Needed: the back plate of a fan wheel, 800 a year. The wheel moves air in a cleanroom air shower at 2750 rpm, driven by a 400 W external-rotor motor: 1.4 N m, twice that at start.

Everything is measured from the motor's axis. The rotor has a flange 130 mm across with three M5 threads, 6 mm deep, on a circle of 116 mm. In front of the flange the rotor goes on as a cylinder of 102 mm for another 79 mm, and the plate must centre on it.

On the plate's front stand six backward-curved blades of 1.5 mm 5052 aluminium, from radius 90 to radius 140 mm. They tie it to a front shroud of the same metal.

The finished wheel goes into its casing through a round opening of 290 mm. It runs in prefiltered room air at 10 to 35 °C, and should load the motor's bearings as little as possible.

Since the blades are 5052 aluminium, the plate is too, so that the wheel can be welded. It is a flat ring, laser cut from 2 mm sheet, and weighs about 290 g; steel would weigh nearly three times that on the motor's bearings.

The outside is 280 mm, where the blades end. That leaves 5 mm all round when the wheel passes the 290 mm opening. At 2750 rpm the rim runs at 40 m/s, and the plate's own spin stress is of the order of 2700 x 40² = 4 MPa, which is little for this alloy.

The bore of 102.3 mm lets the rotor through and centres the plate on it within 0.15 mm. What imbalance remains, with that of the welds, is taken out by balancing the welded wheel on its own motor, once its screws are tight; balanced alone, it could still end up 0.15 mm off the axis when it is mounted.

Three 5.5 mm holes on 116 mm take the M5 screws. At start each passes on only 2.8 / (3 x 0.058) = 16 N.

The model, in OpenSCAD:

```openscad
// Impeller disc.

$fn = 360;

PLATE = 2;
CLEAR_5 = 5.5;  // ISO 273, medium
WHEEL_D = 280;
MOTOR_D = 102;
HUB_PCD = 116;
HUB_SCREWS = 3;
eps = 0.01;

module disc(d, z0, z1) {
    translate([0, 0, z0])
        cylinder(d = d, h = z1 - z0);
}

module holes(pcd, count, start, d, depth) {
    for (k = [0 : count - 1])
        rotate([0, 0, start + 360 * k / count])
            translate([pcd / 2, 0, -eps])
                cylinder(d = d, h = depth + 2 * eps, $fn = 96);
}

difference() {
    disc(WHEEL_D, 0, PLATE);
    disc(MOTOR_D + 0.3, -eps, PLATE + eps);
    holes(HUB_PCD, HUB_SCREWS, 30, CLEAR_5, PLATE);
}
```
